Please design the fixed axle of a track roller for a tracked mower of up to 850 kg. It spans two 6 mm frame plates whose inner faces are 112.5 mm apart; each plate has an 11 mm hole on the axle's line. Measured from the middle between the plates, a 6204 bearing (bore 20, width 14) sits from 29.5 to 43.5 mm on each side. Outside it comes a hardened seal ring, bore 20, outside 25, width 12.5. Both must be held endways. Worst load: the whole machine lands at 2 g on one roller, 16.7 kN, half through each bearing. It works in mud and water. The frames are welded and coated, so the axle must go in without force. We need 640 a year.

The plates themselves can clamp everything. I make the axle 111 mm long, with an M10 thread in each end. Over the seal rings it measures 112 mm, 0.5 less than the gap, so it goes in without force. The screws draw the plates against the seal rings, which press the bearings' inner rings on a shoulder. For that, each seat is 26 mm long, 0.5 less than its bearing and seal ring together. A 6204's inner ring may be 0.12 mm narrow, and on seats of the full 26.5 mm the plates could then land on the axle's ends and leave the rings loose; here 0.38 mm still stays free.

That shoulder is the bar's own 25 mm diameter, left 59 mm long in the middle. Only the ends are turned, over 26 mm, to measure 20.01 mm with the zinc on, a light press fit for the bearings; under 8 µm of zinc that means turning them to 19.994 mm. At 640 a year, two short ends in a collet are quick work.

Each bearing's centre lies 19.5 mm from the face of the clamped plate, so 8.35 kN bends the 20 mm seat with 163 N m. That is about 215 MPa with the tapped hole taken off, which C45 stands. The threads are 18 mm deep, and zinc plating keeps rust off.

CAD program (OpenSCAD, mm):

```openscad
// Roller axle.

$fn = 96;
eps = 0.01;

THREAD = 10;
THREAD_PITCH = 1.5;
TAP_DRILL = 8.5;
DRILL_POINT = 118;
THREAD_DEPTH = 18;
ROLLER_AXLE = 112;  // over the seal rings' outer faces
BEARING_BORE = 20;
BEARING_WIDTH = 14;
AXLE_D = 25;
SEAL_RING = 12.5;
SEAT_TIGHT = 0.01;
END_BACK = 0.5;  // each end stands so far back from its seal ring's face, so that the plate clamps the rings

length = ROLLER_AXLE - 2 * END_BACK;

half = length / 2;
seat = (BEARING_BORE + SEAT_TIGHT) / 2;
shoulder = half + END_BACK - SEAL_RING - BEARING_WIDTH;
upper = [
    [AXLE_D / 2, shoulder],
    [seat, shoulder],
    [seat, half - 1],
    [seat - 0.5, half],
    [0, half]
];
lower = [for (i = [len(upper) - 1 : -1 : 0]) [upper[i][0], -upper[i][1]]];

// A solid of revolution about Z from its half section [radius, z].
module spun(profile) {
    rotate_extrude() polygon(profile);
}

// A blind thread that runs down from z = 0; its tap drill goes three pitches further.
module tapped_hole(size, depth) {
    core = TAP_DRILL / 2;
    drilled = depth + 3 * THREAD_PITCH;
    point = core / tan(DRILL_POINT / 2);
    spun([
        [0, eps],
        [size / 2, eps],
        [size / 2, -depth],
        [core, -depth],
        [core, -drilled],
        [0, -drilled - point]
    ]);
}

difference() {
    spun(concat(lower, upper));
    for (turn = [0, 180])
        rotate([turn, 0, 0])
            translate([0, 0, half])
                tapped_hole(THREAD, THREAD_DEPTH);
}
```
